Requirements for the first driven gear of a blind motor's gearbox, which takes power from a steel worm and passes it to the next gear:

- It turns on a fixed 2.5 mm pin of unhardened steel, ISO 2338, between two bosses 11.15 mm apart. Heights are from the lower boss.
- Worm: single start, right-handed, module 0.4, 20 degree pressure angle, 6.4 mm pitch diameter. Its axis crosses at 90 degrees, 9.6 mm from the pin's axis, at height 8.05 mm.
- Next gear: 30 teeth, module 0.6, profile shift -0.5, 12.6 mm from the pin's axis, at height 0.15 to 4.15 mm. Above it, up to 10.95 mm, turns a pinion of 4.4 mm radius.
- Reductions: 32 from the worm, 2.5 to the next gear.
- Speed 176 rpm at the rated load; at most 14 N of tooth force from the worm.
- Grease for life, in a closed case.
- 60,000 a year.

The worm's teeth slide rather than roll, so against steel I want bronze. Sintering forms wheel and pinion as one piece with little waste, and there is no joint between them to slip.

The centre distances fix the teeth: 32 of module 0.4 give a 6.4 mm pitch radius, and 12 of module 0.6 suit a 30-tooth mate at 12.6 mm. Twelve teeth would be undercut, so the pinion is shifted by +0.5, matching its mate's -0.5.

The wheel is 4 mm wide, centred on the worm. Its teeth slant by the worm's lead angle, 3.6 degrees. It is pressed with a plain rim, the bore is reamed to 2.56 mm, and the teeth are hobbed on that bore so that they run true. Bending at the worst load is about 14 N / (4 x 0.4 x 0.35) = 25 MPa.

The length of 10.8 mm leaves 0.35 mm of end play between the bosses.

CAD program (CadQuery, mm):

```python
"""Worm cluster. Helical worm wheel and first pinion in one, in sintered bronze; it runs in the case's grease.

The lower boss, from which the brief's heights are taken, ends at z = 8.45 here.
"""

from math import acos, atan, cos, degrees, pi, radians, sin, tan
import cadquery as cq

WORM_M, WORM_R, WORM_WHEEL_TEETH = 0.4, 3.2, 32
SPUR_M = 0.6
PINION_TEETH = 12
SHIFT = 0.5
BACKLASH = 0.06
PRESSURE = 20
PINION_STUB = 0.8
LEAD_ANGLE = degrees(atan(WORM_M / (2 * WORM_R)))
WORM_WHEEL_R = WORM_M * WORM_WHEEL_TEETH / 2
PIN_D = 2.5
CLUSTER_BORE = 2.56
PIN_DRILL = PIN_D - 0.2
CLUSTER_ZS = (8.6, 19.4)
WORM_WHEEL_ZS = (14.5, 18.5)


def polar(r, angle):
    return r * cos(angle), r * sin(angle)


def gear(z, module, teeth, shift=0, addendum=1):
    """An involute gear's outline at height z, with a tooth on +x."""
    pitch, alpha = module * teeth / 2, radians(PRESSURE)
    base, tip, root = pitch * cos(alpha), pitch + module * (addendum + shift), pitch - module * (1.25 - shift)
    at_base = (module * (pi / 2 + 2 * shift * tan(alpha)) - BACKLASH) / (2 * pitch) + tan(alpha) - alpha
    half = lambda r: at_base - tan(a := acos(min(base / r, 1))) + a
    radii = [root, (root + tip) / 2, tip]
    plan = cq.Workplane("XY", origin=(0, 0, z))
    for k in range(teeth):
        middle = 2 * pi * k / teeth
        rising, falling = ([polar(r, middle + s * half(r)) for r in radii] for s in (-1, 1))
        plan = plan.lineTo(*rising[0]) if k else plan.moveTo(*rising[0])
        plan = (
            plan.threePointArc(rising[1], rising[2])
            .threePointArc(polar(tip, middle), falling[2])
            .threePointArc(falling[1], falling[0])
        )
    return plan.close()


def pinion(z):
    return gear(z, SPUR_M, PINION_TEETH, SHIFT, PINION_STUB)


machined = True

z0, z1 = WORM_WHEEL_ZS
twist = degrees((z1 - z0) * tan(radians(LEAD_ANGLE)) / WORM_WHEEL_R)
if machined:
    wheel = (
        gear(z0, WORM_M, WORM_WHEEL_TEETH)
        .twistExtrude(z1 - z0, twist)
        .rotate((0, 0, 0), (0, 0, 1), -twist / 2)
    )
else:
    wheel = cq.Workplane("XY", origin=(0, 0, z0)).circle(WORM_WHEEL_R + WORM_M).extrude(z1 - z0)

boss = cq.Workplane("XY", origin=(0, 0, z1)).circle(5.8 / 2).extrude(CLUSTER_ZS[1] - z1, taper=10)
bore = (
    cq.Workplane("XY", origin=(0, 0, CLUSTER_ZS[0]))
    .circle((CLUSTER_BORE if machined else PIN_DRILL) / 2)
    .extrude(CLUSTER_ZS[1] - CLUSTER_ZS[0])
)
cluster = (
    wheel
    .union(pinion(CLUSTER_ZS[0]).extrude(z0 - CLUSTER_ZS[0]))
    .union(boss)
    .cut(bore)
)

result = cluster
```
